Six electric thrusters drive a vehicle that dives to 60 m, and each motor, 35.8 mm in diameter and 50 mm long, needs a dry housing that sheds 13 W to the sea and keeps motor and propeller shaft in line; twelve are made a year, for 0.6 MPa outside and 0.9 MPa in the proof test. Ahead of the motor's mounting face, which has a 13 mm pilot and two M3 threads 25 mm apart for sealing screws with an O-ring under the head, a 12 mm coupling turns from 5 to 15 mm, a 6 x 15 x 5 bearing sits from 16 to 21 mm, two 6 x 16 x 5 shaft seals with a 2 mm ring between them fill 21 to 33 mm, and a rubber slinger turns from 33.5 mm on. Behind that face a cup closes the housing, with an M45 x 1.5 internal thread from 13 to 24 mm, then a 42 mm bore down to a ledge at 37 mm.

Heat decides the material: 6061 aluminium, anodised against the sea, with a 36 mm bore that leaves the motor only 0.1 mm of air all round. Turning keeps the bearing and seal seats concentric. The wall is 2 mm, and 1.4 mm under the O-ring groove, where it sees 0.9 x 19.4 / 1.4 = 12 MPa in the proof test.

The bearing seat is 15.03 mm, for retaining compound. The motor's pilot has 0.4 mm of play in its 13.4 mm bore, so the bearing lines the motor up before its screws are tightened. These go in from the nose through 6 mm counterbores, because the motor fills the other end.

The seals share one 16 mm bore, 12 mm deep, flush with the nose. The tail carries the M45 thread and an O-ring groove of 38.8 mm, which squeezes a 2 mm ring by 20% in the cup's 42 mm bore.

Six 8 mm pockets, drilled 27 mm deep from inside, take 22 g out of the thick nose.

The model, in build123d:

```python
"""Motor can; z runs from its open tail to its nose, and the motor's mounting face lies at z = 37."""

from math import cos, radians, sin
from build123d import *

SIDES = (-1, 1)  # the pockets lie in two mirrored rows
CLEAR = {3: 3.4, 4: 4.5, 5: 5.5, 6: 6.6}  # ISO 273 clearance holes
EDGE = 0.5  # lead-in chamfers
BOND_PLAY = 0.03  # on the diameter of bearing seats, for retaining compound
CAN_D, CAN_TOP, CAN_ROUND = 40, 70, 4
CAN_BORE, CAN_TAIL, CAN_GROOVE, CAN_GROOVE_Z = 36, 42, 38.8, (4, 6.8)  # for an O-ring 38 x 2
CAN_THREAD = 45
CAN_THREAD_Z = (14, 24)
CAN_POCKET, CAN_POCKET_L, CAN_POCKET_R, CAN_POCKET_TURNS = 8, 27, 13.5, (50, 90, 130)  # lighten the nose from inside
MOTOR_Z = 37
MOTOR_PILOT = 13
MOTOR_FLOAT = 0.4  # round its pilot: the motor lines up on the bonded bearing before its screws are tightened
MOTOR_HOLES = 25
MOTOR_SCREW_Z = 63
MOTOR_SCREW_HEAD = 6
BEARING_D = 15
BEARING_Z = 53
SEAL_D = 16
SEAL_Z = (58, 65)


def polar(radius, angle):
    return radius * cos(radians(angle)), radius * sin(radians(angle))


def half_section(points):
    """The sketch that a turned piece is revolved from; points are (diameter, z)."""
    with BuildSketch(Plane.XZ, mode=Mode.PRIVATE) as section:
        Polygon(*[(d / 2, z) for d, z in points], align=None)
    return section.sketch


CAN_TAIL_SIDE = [(CAN_TAIL - 1.1, 0), (CAN_TAIL - 0.1, 1.5), (CAN_TAIL - 0.1, CAN_THREAD_Z[0]), (CAN_THREAD - 2, CAN_THREAD_Z[0]), (CAN_THREAD, CAN_THREAD_Z[0] + 1)]
CAN_NOSE_BORE = [(SEAL_D + 2 * EDGE, CAN_TOP), (SEAL_D, CAN_TOP - EDGE), (SEAL_D, SEAL_Z[0]), (BEARING_D + BOND_PLAY, SEAL_Z[0]), (BEARING_D + BOND_PLAY, BEARING_Z),
                 (MOTOR_PILOT + MOTOR_FLOAT, BEARING_Z), (MOTOR_PILOT + MOTOR_FLOAT, MOTOR_Z)]
CAN_POCKETS = [Plane((*polar(CAN_POCKET_R, side * turn), MOTOR_Z), z_dir=(0, 0, -1)) for side in SIDES for turn in CAN_POCKET_TURNS]
CAN_MOTOR_BORE = [(CAN_BORE + 2 * EDGE, 0), (CAN_BORE, EDGE), (CAN_BORE, MOTOR_Z)]

with BuildPart() as can:
    outside = CAN_TAIL_SIDE + [(CAN_THREAD, CAN_THREAD_Z[1]), (CAN_D, CAN_THREAD_Z[1]), (CAN_D, CAN_TOP)]
    revolve(half_section(outside + CAN_NOSE_BORE + CAN_MOTOR_BORE[::-1]), Axis.Z)
    fillet(faces().sort_by(Axis.Z)[-1].outer_wire().edges(), CAN_ROUND)
    revolve(half_section([(d, z) for d, way in ((CAN_GROOVE, 1), (CAN_THREAD, -1)) for z in CAN_GROOVE_Z[::way]]), Axis.Z, mode=Mode.SUBTRACT)
    with Locations((0, 0, CAN_TOP)), GridLocations(MOTOR_HOLES, 0, 2, 1):
        CounterBoreHole(CLEAR[3] / 2, MOTOR_SCREW_HEAD / 2, CAN_TOP - MOTOR_SCREW_Z, CAN_TOP - MOTOR_Z)  # a pin spanner fits above the screws
    with Locations(*CAN_POCKETS):
        Hole(CAN_POCKET / 2, CAN_POCKET_L)

result = can.part
```
